To make a toy robot look from side to side as it drives, a lever takes motion from the wheel axle up to the neck. It rocks on a fixed post, 3.8 to 3.9 mm across, which is the datum, and works between a gearcase face at x 0 and a rib at x 4; below, a 6.4 mm eccentric of 1.6 throw turns about a point 6.5 behind and 18.3 under the post, at x 0.2 to 2.8, and above, a fork on the neck with a 1.6 mm slot waits 1.7 ahead of the post, 18.2 to 19.3 over it, at x 0.9, which is 6.3 from the neck's axis. The head should turn some 13 degrees each way, and if a child holds it at one stop while the axle turns, the lever must give about 3.4 mm unharmed; 200,000 a year, greased.

Turning the head needs almost no force; surviving a held head sets the shape. The lever must be a spring, so it is moulded in acetal, which also runs well on the ABS post.

Its centre distance to the axle is 19.4, so a throw of 1.6 rocks it 4.7 degrees. At the neck that moves the finger about 1.5 mm, or some 13 degrees on a radius of 6.3.

Both arms are 1.4 thick and taper from 1.8 wide at the hub to about 1.4 at the ends, which spreads the bending. I estimate 1.5 N at the full 3.4 mm: 1.5 × 15.7 / 0.72 mm³ = 33 MPa at the root, where the corners are rounded at 0.8.

The lower fork is 6.6 wide for the eccentric, with prongs of 1.2. The finger is round, 1.38 across. A hub 3.6 long keeps the thin lever upright on its post and ends 0.2 short of the rib.

CAD program (FreeCAD, mm):

```python
"""Head lever. Rocks on the left hip post: its fork rides on the eccentric, its finger turns the neck.
If a hand holds the head against its stop, the two slim arms give 3.4 mm at 1.5 N and 33 MPa.
Built lying flat: x runs rearward from the post, y up from the ground, with the post at 24.5, and z outward along the post, from 0.2 outside the gearcase face.
LEVER_X and HIP_RIB count from the robot's middle, 5.4 inside that face."""

import math
import FreeCAD as App
import Part
from FreeCAD import Vector

PLAY, RUN = 0.1, 0.2  # where pieces only sit or run on steel, and where moulded ones run on each other
LEAD_IN = 0.3
HEAD_FLOOR = 47.9  # height of the head's floor, which lies under the neck's upper flange
TORSO_TOP = 45.2
NECK_Z = (42.7, 44.1, TORSO_TOP, 46.05, HEAD_FLOOR + 0.15, 49.1)  # fork and flange, journal, collar, key, flange
FINGER_Y, FINGER_D = -1.7, 1.4
HIP_Z = 24.5
HIP_POST = 3.7
HIP_RIB = (9.4, 10.5)
TYRE_D = 12.4
HEAD_THROW, ECCENTRIC_D = 1.6, 6.4
LEVER_X, LEVER_ARM = 5.6, (0.9, 0.7)  # half width of its arms at root and tip


def step(start, length, angle):
    return start[0] + length * math.cos(math.radians(angle)), start[1] + length * math.sin(math.radians(angle))


def bearing(a, b):
    return math.degrees(math.atan2(b[1] - a[1], b[0] - a[0]))


def slope(angle):
    return math.tan(math.radians(angle))


AXLE = (6.5, TYRE_D / 2)
HIP = (0, HIP_Z)
SLOT_ANGLE = bearing(HIP, AXLE)


def post(at, way, d, length, draft=0.5):
    """A round boss or hole, d across at its start, that widens along way."""
    if draft:
        return Part.makeCone(d / 2, d / 2 + length * slope(draft), length, Vector(*at), Vector(*way))
    return Part.makeCylinder(d / 2, length, Vector(*at), Vector(*way))


def mouth(at, way, d, size=LEAD_IN):
    """The lead-in of a hole, d across, that starts at a face and runs along way."""
    return Part.makeCone(d / 2 + size + 0.05, d / 2 - 0.05, size + 0.1, Vector(*at) - Vector(*way) * 0.05, Vector(*way))


def belt(circles):
    """The face inside a band laid anticlockwise round circles (x, y, radius)."""
    ways = [bearing(a, b) - math.degrees(math.acos((a[2] - b[2]) / math.dist(a[:2], b[:2]))) for a, b in zip(circles, circles[1:] + circles[:1])]
    edges = []
    for k, c in enumerate(circles):
        start, end, after = ways[k - 1], ways[k - 1] + (ways[k] - ways[k - 1]) % 360, circles[(k + 1) % len(circles)]
        edges.append(Part.Arc(*(Vector(*step(c, c[2], a), 0) for a in (start, (start + end) / 2, end))).toShape())
        edges.append(Part.LineSegment(Vector(*step(c, c[2], end), 0), Vector(*step(after, after[2], end), 0)).toShape())
    return Part.Face(Part.Wire(edges))


def horseshoe(radius, length):
    """The face of a half circle round the eccentric's near end, with straight sides that run on for length."""
    arc = Part.Arc(Vector(0, radius, 0), Vector(-radius, 0, 0), Vector(0, -radius, 0)).toShape()
    sides = Part.makePolygon([Vector(0, -radius, 0), Vector(length, -radius, 0), Vector(length, radius, 0), Vector(0, radius, 0)])
    face = Part.Face(Part.Wire([arc] + sides.Edges))
    centre = Vector(*step(AXLE, -HEAD_THROW - RUN, SLOT_ANGLE), 0)
    face.Placement = App.Placement(centre, App.Rotation(Vector(0, 0, 1), SLOT_ANGLE))
    return face


(root, tip), top, hub = LEVER_ARM, NECK_Z[0] - 2.5, HIP_POST / 2 + 1.2
thickness = Vector(0, 0, FINGER_D)

# hub and arms, with the corners between them rounded
lever = Part.makeCylinder(hub, FINGER_D, Vector(*HIP, 0))
lever = lever.multiFuse([
    belt([(FINGER_Y, HIP_Z + 1, root), (FINGER_Y, top, tip + 0.04)]).extrude(thickness),
    belt([(*step(HIP, 2, SLOT_ANGLE), root), (*step(AXLE, -5.9, SLOT_ANGLE), tip)]).extrude(thickness),
]).removeSplitter()
corners = []
for e in lever.Edges:
    c = e.CenterOfMass
    if abs(c.z - FINGER_D / 2) < 0.01 and abs(math.dist((c.x, c.y), HIP) - hub) < 0.01 and c.x < hub - 0.1:
        corners.append(e)
lever = lever.makeFillet(0.8, corners)

# fork
lever = lever.fuse(horseshoe(ECCENTRIC_D / 2 + 1.3, 4.3).extrude(thickness)).removeSplitter()
lever = lever.cut(horseshoe((ECCENTRIC_D + RUN) / 2, 6).extrude(thickness))

# finger and hip boss
lever = lever.multiFuse([
    post((FINGER_Y, top, FINGER_D / 2), (0, 1, 0), FINGER_D - 0.02, NECK_Z[1] - 0.45 - top, 0),
    post((*HIP, FINGER_D), (0, 0, 1), 2 * hub - 0.2, HIP_RIB[0] - RUN - LEVER_X - FINGER_D, 0),
]).removeSplitter()

# hole for the hip post
lever = lever.cut(post((*HIP, 5), (0, 0, -1), HIP_POST + RUN + PLAY, 6))
lever = lever.cut(mouth((*HIP, 0), (0, 0, 1), HIP_POST + RUN + 2 * PLAY, 0.2))

result = lever.removeSplitter()
Part.show(result)
```
